- Guides cooling air from an engine's fan, and carries the rope starter.
- Datum: crankshaft axis and mounting plane. Angles run counter-clockwise, seen from the starter; the cylinder points to 90 degrees.
- Inside: a flywheel 200 mm across, a fan 198 mm across that ends 71 mm from the plane, and an ignition coil that reaches 138 mm from the axis toward 90 degrees.
- Mounting: M6 bolts at 131 mm radius at -10, 147 and 255 degrees, and at 139 mm at 47 degrees.
- Starter: sits 82 mm from the plane on three M6 bolts at 96 mm radius, at -35, 85 and 205 degrees. Air enters through its middle, within 170 mm across.
- Some air must enter a duct at the cylinder side, 150 mm from the axis. Its mouth ends 25.7 mm above the plane. The rest leaves through the plane, toward the barrel.
- Rope pull up to 300 N.
- 50,000 a year.

The cover must be stiff enough for a rope pull, yet light. A deep-drawn shell of 0.8 mm DC01 steel gets its stiffness from its shape: a round drum of 117 mm radius, with a nose that reaches out to 150 mm over the coil.

The fan has 13 mm of air round it. The face has a 140 mm opening, inside the starter's ring. Three M6 weld nuts sit behind the face. The drum's wall backs two of them against the rope's pull; the third lies toward the nose, farther from a wall. Stiffness under a hard pull is still to be tested.

A window about 110 mm wide and 19.5 mm high in the nose's end feeds the duct. It is cut from the side after drawing, because a hole there would tear in the draw.

Walls lean by 3 degrees, with a 9 mm edge radius at the face and 3 mm at the brim. The brim is 7 mm wide and grows ears at the four mounting bolts. Powder coat protects it.

CAD program (FreeCAD, mm):

```python
"""Fan shroud. Z = 0 is the brim's upper face; the mounting plane is its underside, at Z = -0.8."""

from math import acos, atan2, cos, degrees, hypot, radians, sin, tan

import FreeCAD as App
import Part
from FreeCAD import Vector

CLEAR = {4: 4.5, 5: 5.5, 6: 6.6, 8: 9, 10: 11}
WELD_NUT_HOLE = {6: 8, 8: 10.5}
LEAN = 65
SHROUD_H = 82
SHROUD_R = 117
SHROUD_T = 0.8


def polar(r, angle):
    return r * cos(radians(angle)), r * sin(radians(angle))


def level(y, z):
    """A place given level with the floor, in the engine's frame."""
    c, s = polar(1, LEAN)
    return y * c + z * s, z * c - y * s


ANCHOR_AT = polar(139, 112)
SHROUD_BOLTS = [level(*p) for p in (polar(131, 55), ANCHOR_AT, polar(131, 212), polar(131, 320))]
RECOIL_ANGLES = (30, 150, 270)
RECOIL_BOLTS = [level(*polar(96, a)) for a in RECOIL_ANGLES]

SHROUD_NOSE, INTAKE_D, HEAD_WINDOW = (55, 150), 140, (140, 170, 5, 24.5)  # the window in the nose feeds the head's duct
NOSE_R = 40


def line(a, b):
    return Part.LineSegment(a, b).toShape()


def arc(a, b, c):
    return Part.Arc(a, b, c).toShape()


def shroud_outline(z, grow=0):
    """The edges of the closed outline at height z, grown outwards all round."""
    x, y = SHROUD_NOSE
    angle = 90 - degrees(acos(y / hypot(x, y))) - degrees(acos(SHROUD_R / hypot(x, y)))
    c, s = polar(1, angle)
    r = NOSE_R + grow
    cy = y - NOSE_R
    cx = (SHROUD_R - NOSE_R - cy * s) / c  # centre of the nose's rounded corner
    u, v = polar(SHROUD_R + grow, angle)
    du, dv = polar(r, angle)
    mu, mv = polar(r, (angle + 90) / 2)
    p = [
        Vector(u, v, z),
        Vector(cx + du, cy + dv, z),
        Vector(cx + mu, cy + mv, z),
        Vector(cx, cy + r, z),
        Vector(-cx, cy + r, z),
        Vector(-cx - mu, cy + mv, z),
        Vector(-cx - du, cy + dv, z),
        Vector(-u, v, z),
        Vector(0, -SHROUD_R - grow, z),
    ]
    return [
        line(p[0], p[1]),
        arc(p[1], p[2], p[3]),
        line(p[3], p[4]),
        arc(p[4], p[5], p[6]),
        line(p[6], p[7]),
        arc(p[7], p[8], p[0]),
    ]


def shroud_section(root, top, slope, top_r, root_r, reach):
    """The sheet's section in the XZ plane, with X = 0 on the outline; root and top are the centres of its bends."""

    def bend(centre, r, angles):
        return [centre + Vector(x, 0, z) for x, z in (polar(r, a) for a in angles)]

    root_angles = (270, 225 + slope / 2, 180 + slope)
    top_angles = (slope, 45 + slope / 2, 90)
    a = bend(root, root_r, root_angles)
    b = bend(top, top_r, top_angles)
    c = bend(top, top_r - SHROUD_T, top_angles[::-1])
    d = bend(root, root_r + SHROUD_T, root_angles[::-1])
    rim_top = Vector(reach, 0, 0)
    rim_bottom = Vector(reach, 0, -SHROUD_T)
    edges = [
        line(rim_top, a[0]),
        arc(*a),
        line(a[2], b[0]),
        arc(*b),
        line(b[2], c[0]),
        arc(*c),
        line(c[2], d[0]),
        arc(*d),
        line(d[2], rim_bottom),
        line(rim_bottom, rim_top),
    ]
    return Part.Face(Part.Wire(edges))


def shroud_form(slope=3, top_r=9, root_r=3, reach=45):
    """The drawn shell on its flange, of the sheet's thickness throughout."""
    up = Vector(0, 0, 1)
    h = SHROUD_H - SHROUD_T
    c, t = cos(radians(slope)), tan(radians(slope))
    root = Vector(root_r / c - root_r * t, 0, root_r)
    top = Vector(-top_r / c - (h - top_r) * t, 0, h - top_r)

    # the section travels round the outline, straight along the sides and turning at the corners
    outline = shroud_outline(0)
    start = outline[0].Vertexes[0].Point
    section = shroud_section(root, top, slope, top_r, root_r, reach)
    section = section.rotated(Vector(0, 0, 0), up, degrees(atan2(start.y, start.x))).translated(start)
    walls = []
    for edge in outline:
        if isinstance(edge.Curve, Part.Circle):
            centre = edge.Curve.Center
            turn = degrees(edge.Length / edge.Curve.Radius)
            walls.append(section.revolve(centre, up, turn))
            section = section.rotated(centre, up, turn)
        else:
            move = edge.Vertexes[1].Point - edge.Vertexes[0].Point
            walls.append(section.extrude(move))
            section = section.translated(move)

    plate = Part.Face(Part.Wire(shroud_outline(h - SHROUD_T, top.x))).extrude(Vector(0, 0, SHROUD_T))
    return plate.multiFuse(walls).removeSplitter()


def shroud_brim(floor=-19, top=200):
    height = Vector(0, 0, top - floor)
    brim = Part.Face(Part.Wire(shroud_outline(floor, 7))).extrude(height)
    lugs = []
    for x, y in SHROUD_BOLTS:
        a = Vector(0.8 * x, 0.8 * y, floor)
        b = Vector(x, y, floor)
        along = Vector(x, y, 0) * (10 / hypot(x, y))
        side = Vector(-along.y, along.x, 0)
        slot = Part.Wire(
            [
                line(a - side, b - side),
                arc(b - side, b + along, b + side),
                line(b + side, a + side),
                arc(a + side, a - along, a - side),
            ]
        )
        lugs.append(Part.Face(slot).extrude(height))
    return brim.multiFuse(lugs).removeSplitter()


def drill(d, spots):
    return [Part.makeCylinder(d / 2, SHROUD_H + 5, Vector(x, y, -5)) for x, y in spots]


y0, y1, z0, z1 = HEAD_WINDOW
window = Part.makeBox(2 * SHROUD_R, y1 - y0, z1 - z0, Vector(-SHROUD_R, y0, z0))
window = window.makeFillet(3, [e for e in window.Edges if e.BoundBox.XLength > SHROUD_R])

result = shroud_form().common(shroud_brim())
result = result.cut(
    drill(INTAKE_D, [(0, 0)])
    + drill(CLEAR[6], SHROUD_BOLTS)
    + drill(WELD_NUT_HOLE[6], RECOIL_BOLTS)
    + [window]
).removeSplitter()
Part.show(result)
```
